The digger arm of a toy tractor hinges on this bracket at the tail. Datum: centre plane, the chassis's rear end (rearward positive) and its underside, in mm.

- Chassis tail 42 wide, at least 11 high, with 2.1 mm pilot holes at (±17.2, -6) for screws from below. The underside is free from -15.5.
- Hinge axis at 17.5 rearward, 6.6 up.
- The arm's foot has two eyes, at x 21.3 to 26.7 each side, 6.3 in radius, with 6.2 bores. Each outer face has twelve sunk teeth, 0.85 high, out to 5.4 radius; a notch points straight down when the arm stands 28° up.
- The arm swings from 91° below level to 102° above, goes on from behind without loose parts, and must hold 70 N mm at each notch.
- A child shoves with 20 N, 106 from the hinge.
- 100,000 a year; sand.

The shove is the hard case: 20 N x 106 mm = 2,120 N mm, on two small screws. So the bracket wraps the tail as a channel. A 2 mm tongue lies under it, thickened to 2.8 mm at the screws, and 3.2 mm flanges stand beside it. They run on into a hollow cross bar that carries the ears.

It is moulded in PP, which bends often without cracking. Each eye sits between two ears about 2.5 mm thick. The inner ear has a 6 mm stud, 1.5 mm long, with a 45° ramp facing rearward, so the arm snaps on. The outer ear is the click spring: a nib at its lower side drops into the teeth. I estimate 150 N mm of hold, to be measured.

The weak spot is strength. I expect yielding from 20 to 22 N, so there is no margin over the shove.

The model, in CadQuery:

```python
"""Digger bracket. x runs across from the centre plane, y to the rear, z up; the chassis's rear end is at y = 128.5 and its underside at z = 27.4 (KEEL)."""

from math import pi, radians, tan
import cadquery as cq

WALL, DRAFT, FINE_DRAFT, PLAY = 1.4, 1, 0.6, 0.2
STUD_D, STUD_LONG, STUD_RAMP, EAR_PLAY = 6, 1.5, 45, 0.1
CLICKS, TEETH_R, TOOTH_H, RISE, CREST = 12, 5.4, 0.85, 0.75, 0.2  # a flank's run and a crest's rounding are shares of half the pitch
CLEAR_D = 2.9
TYRE_R = 29
BEARING_D = 3.2
KEEL = TYRE_R - BEARING_D / 2
TRAY_Y = (-22, 113)
TAIL_SCREWS = [(-17.2, 122.5), (17.2, 122.5)]
FOOT = (146, 34)
EYE_X = (21.3, 26.7)
EAR_T = 2.5
EAR_R = 5.5
BAR_X, BAR_Y, BAR_LOW, BAR_TOP = 29.9, (129, 136), KEEL - 2, 35.5
FLANGE_X, FLANGE_TOP = (21.3, 24.5), [(110, 30), (124, 38), (130, 38), (136, 34.8)]
PAD_LOW = KEEL - 2 * WALL


def across(corners, x0, x1):
    """A side view carried from x0 to x1."""
    return cq.Workplane("YZ", origin=(x0, 0, 0)).polyline([c[:2] for c in corners]).close().extrude(x1 - x0)


def upright(x, y, z0, z1, angle=DRAFT, past=0):
    """A rectangle at z0 carried up or down to z1, narrowing by its draft; it starts past z0 by so much."""
    way = 1 if z1 > z0 else -1
    grow = 2 * past * tan(radians(angle))
    start = cq.Plane(origin=(sum(x) / 2, sum(y) / 2, z0 - way * past), xDir=(1, 0, 0), normal=(0, 0, way))
    return (
        cq.Workplane(start)
        .rect(x[1] - x[0] + grow, y[1] - y[0] + grow)
        .extrude(abs(z1 - z0) + past, taper=angle)
    )


def stud(at, x):
    """A pivot stud that points outward from the face at x. Its ramp looks toward +y, where the eye comes from."""
    r = STUD_D / 2
    run = r * tan(radians(STUD_RAMP))
    plane = cq.Workplane("XY", origin=(x, *at))
    plain = plane.polyline([(-0.6, 0), (-0.6, r), (STUD_LONG, r), (STUD_LONG + 0.05, 0)]).close().revolve(360, (0, 0, 0), (1, 0, 0))
    ramp = (
        cq.Workplane("XY", origin=(x, *at))
        .polyline([(0.4 - run, 2 * r), (0.4 + run, 0), (0.4 + run, 2 * r)])
        .close()
        .extrude(STUD_D, both=True)
    )
    return plain.cut(ramp)


def tooth(at, x, inner, outer):
    """A round-crested detent tooth below the pivot, pointing inward from x. It widens with the radius, so that its flanks bear along their whole length."""
    def section(r):
        def point(share, high):
            return -high * TOOTH_H, -share * pi * r / CLICKS

        root, shoulder = 0.5 + RISE, 1 - CREST / RISE / 2
        return (
            cq.Workplane("XY", origin=(x, at[0], at[1] - r))
            .moveTo(*point(CREST, shoulder))
            .lineTo(*point(root, -0.5))
            .lineTo(*point(-root, -0.5))
            .lineTo(*point(-CREST, shoulder))
            .bezier([point(0, 2 - shoulder), point(CREST, shoulder)], includeCurrent=True)
            .wire()
            .val()
        )

    return cq.Workplane(obj=cq.Solid.makeLoft([section(inner), section(outer)], True))


def ears(at, profile, z0):
    """Two ears of one side take a yoke's eye. The inner one carries the stud. The outer one is the detent's spring:
    its nib lies unloaded in a notch and is pushed out by each tooth."""
    inner, outer = EYE_X[0] - EAR_PLAY, EYE_X[1] + PLAY
    side = across(profile, 0, BAR_X)
    for corner in profile:
        if corner[2:]:
            side = side.edges(cq.selectors.NearestToPointSelector((BAR_X / 2, *corner[:2]))).fillet(corner[2])
    inner_ear, outer_ear = [
        side.intersect(upright((x - 0.1, x + EAR_T + 0.1), (BAR_Y[0], at[0] + 2 * EAR_R), z0, at[1] + 10, FINE_DRAFT, past=15))
        for x in (inner - EAR_T, outer)
    ]
    nib = tooth(at, EYE_X[1] + 0.02, STUD_D / 2 + 0.2, TEETH_R - 0.25)
    return inner_ear.union(stud(at, inner)), outer_ear.union(nib)


y, z = FOOT
room = upright((-BAR_X + WALL, BAR_X - WALL), (BAR_Y[0] + WALL, BAR_Y[1] - WALL), BAR_LOW, BAR_TOP - WALL, past=WALL)
bracket = upright((-BAR_X, BAR_X), BAR_Y, BAR_LOW, BAR_TOP).faces(">Z").edges().fillet(0.8).cut(room)

profile = [(BAR_Y[1] - 1, BAR_LOW), (BAR_Y[1] - 1, BAR_TOP - 0.8), (y - EAR_R, BAR_TOP), (y - EAR_R + 0.5, z + EAR_R, 3.5),
           (y + EAR_R - 0.5, z + EAR_R, 4.5), (y + EAR_R, z - 4, 3), (y - 4, BAR_LOW)]
for ear in ears(FOOT, profile, z - 4):
    bracket = bracket.union(ear).union(ear.mirror("YZ"))

# a channel round the chassis's tail, whose flanges run on through the bar, and pads under its screws
tongue = TRAY_Y[1] + 0.5, BAR_Y[0] + 1
below = across([*FLANGE_TOP, (FLANGE_TOP[-1][0], 0), (FLANGE_TOP[0][0], 0)], 0, BAR_X)
flange = upright(FLANGE_X, (tongue[0], BAR_Y[1] - 0.5), BAR_LOW, 40, FINE_DRAFT).intersect(below).cut(room)
rib = upright((FLANGE_X[0] - 0.2, FLANGE_X[1]), (BAR_Y[0] + 0.7, BAR_Y[1] - 0.7), BAR_TOP - WALL, BAR_LOW, FINE_DRAFT)
pad = upright((12, FLANGE_X[1 - 1] - 0.2 if False else FLANGE_X[1] - 0.2), (116, tongue[1]), BAR_LOW, PAD_LOW)
for part in (flange, rib, pad):
    bracket = bracket.union(part).union(part.mirror("YZ"))
bracket = bracket.union(upright((-FLANGE_X[0] - 1, FLANGE_X[0] + 1), tongue, BAR_LOW, KEEL))
screws = cq.Workplane("XY", origin=(0, 0, PAD_LOW)).pushPoints(TAIL_SCREWS).circle(CLEAR_D / 2).extrude(KEEL - PAD_LOW)

result = bracket.cut(screws)
```
